A 40 mm fan is as tall as the power supply it sits in, so the case is open above and below it. Each opening needs a closure that stops air leaking back past the fan. Two per unit make 200,000 a year.

Measure y back from the unit's front plane. The fan's flat side is 40 wide and runs from y 0.8 to 28.8, but only the two end flanges, each 4 deep, reach it; the round barrel between them lies 0.2 or more lower. The opening is 41.5 wide and ends at y 31 against the edge of the case sheet. Below the fan it also cuts through the foot of the side wall, 2.4 high; the fan stands 1.0 from that wall. The inner face of that sheet lies up to 0.93 below the fan's flat side.

The unit may be 40.3 high in all, with a 40.0 fan and a closure on both sides. Air inside reaches about 70 °C, and the fan builds up 700 Pa at most. The material must be flame-retardant.

Two closures share 40.3 - 40.0 = 0.3, so each can be 0.15 thick at most, adhesive included. That rules out sheet metal with any stiffness and points to film: flame-retardant polyester, 0.125 thick, stuck to the fan's two flanges with adhesive no thicker than 0.025.

The front part is 41.5 wide as far back as y = 27. Just behind the fan, at y = 29, the film folds 30° inward. Where it meets the case edge at y = 31 it has dropped far enough to pass under the sheet, and it ends at y = 34, 3 past the edge. The tail is 1.5 narrower on each side so that it slips in. That leaves about 5 mm² open at each rear corner, 20 mm² for both films. Above the fan, the case sheet also stops 1.45 short of the side wall from y = 31 to 36.5, and the film doesn't cover that gap: another 1.45 x 5.5 = 8 mm². The lower film's flap, described next, leaves another 5 mm². The 33 mm² in all is about 4.5% of the 730 mm² that the fan has for air between its hub, 22 across, and its bore, 37.6 across, which is little.

A lower film without a flap would leave the slot through the wall's foot open, 31 long and 2.4 - 0.125 = 2.3 high. That is 71 mm², a tenth of what the fan has for air. So the lower film has a flap along that wall, folded up 3 high against its inner face, where it laps the wall above the slot by 0.6. The flap runs from y = 1 to 30.5, just short of the case edge. Its fold ends at y = 27, where the film narrows, and the last 3.5 stands free, 0.5 above the level of the film. Of the slot, (1.0 + 0.5) x 2.3 + 3.5 x 0.5 = 5 mm² stays open.

The blank is cut on a steel-rule die and folded hot, so the bend stays. The flap makes the lower film a shape of its own, so there are two blanks, 100,000 a year of each. The program builds the upper film first, then makes the lower one from it.

CAD program (CadQuery, mm):

```python
"""Fan films; the result is the lower one, turned over. Stuck on the fan, which lies below z = 0; its tail dips into the case."""

from math import cos, radians, sin, tan
import cadquery as cq

WIDTH = 76
HEIGHT = 40
BASE_T = 1.0
SHEET_T = 0.8
INSIDE = WIDTH / 2 - BASE_T
FILM_T = 0.125
LINER_R = 0.5
FILM_X, FILM_Y, FILM_DIP, FILM_LAP = -4.5, 31, 30, 3  # a film over the fan and one under it, their rear edges tucked into the case
FAN_DEPTH = 28
FLAP_FRONT, FLAP_END, FLAP_H = 1, 30.5, 3  # the lower film's flap closes the slot through the wall's foot

half, top, fold, end = (INSIDE - FILM_X) / 2, FILM_T / 2, SHEET_T + FAN_DEPTH + 0.2, FILM_Y + FILM_LAP
dip = radians(FILM_DIP)
tail = top - (end - fold) * tan(dip)
bend = fold - (LINER_R + top) * tan(dip / 2)  # where the flat ends and the bend starts


def on_bend(radius, angle):
    """A point of the bend, at this angle from its start."""
    return bend + radius * sin(angle), -LINER_R + radius * cos(angle)


# The section of the bent sheet
film = (
    cq.Workplane("YZ")
    .moveTo(0, 0)
    .lineTo(bend, 0)
    .threePointArc(on_bend(LINER_R, dip / 2), on_bend(LINER_R, dip))
    .lineTo(end - top * sin(dip), tail - top * cos(dip))
    .lineTo(end + top * sin(dip), tail + top * cos(dip))
    .lineTo(*on_bend(LINER_R + FILM_T, dip))
    .threePointArc(on_bend(LINER_R + FILM_T, dip / 2), (bend, FILM_T))
    .lineTo(0, FILM_T)
    .close()
    .extrude(half, both=True)
)

# The outline from above, its front corners rounded
right = [(half, SHEET_T), (half, fold - 2), (half - 1.5, fold - 0.5), (half - 1.5, end + 1)]
outline = (
    cq.Workplane("XY")
    .polyline(right + [(-x, y) for x, y in right[::-1]])
    .close()
    .extrude(HEIGHT, both=True)
    .edges("|Z")
    .edges("<Y")
    .fillet(1)
)

upper = film.intersect(outline)

# The lower film's flap: turned over, the film has the wall at -x, and what is folded up in the case points to -z here
edge = LINER_R + FILM_T - half  # where the flat ends and the flap's bend starts
slant = sin(radians(45))
flap_bend = (
    cq.Workplane("XZ", origin=(0, FLAP_FRONT, 0))
    .moveTo(edge, 0)
    .threePointArc((edge - LINER_R * slant, LINER_R * slant - LINER_R), (edge - LINER_R, -LINER_R))
    .lineTo(-half, -LINER_R)
    .threePointArc((edge - (LINER_R + FILM_T) * slant, (LINER_R + FILM_T) * slant - LINER_R), (edge, FILM_T))
    .close()
    .extrude(FLAP_FRONT - (fold - 2))  # negative, so it runs back to where the film narrows
)
flap = cq.Workplane("XY", origin=(-half, FLAP_FRONT, FILM_T - FLAP_H)).box(
    FILM_T, FLAP_END - FLAP_FRONT, FLAP_H - FILM_T - LINER_R, centered=False
)
trim = cq.Workplane("XY").box(2 * (LINER_R + FILM_T), 2 * end, 1).translate((-half, 0, 0))  # the flat gives way to the bend

result = upper.cut(trim).union(flap_bend).union(flap)
```
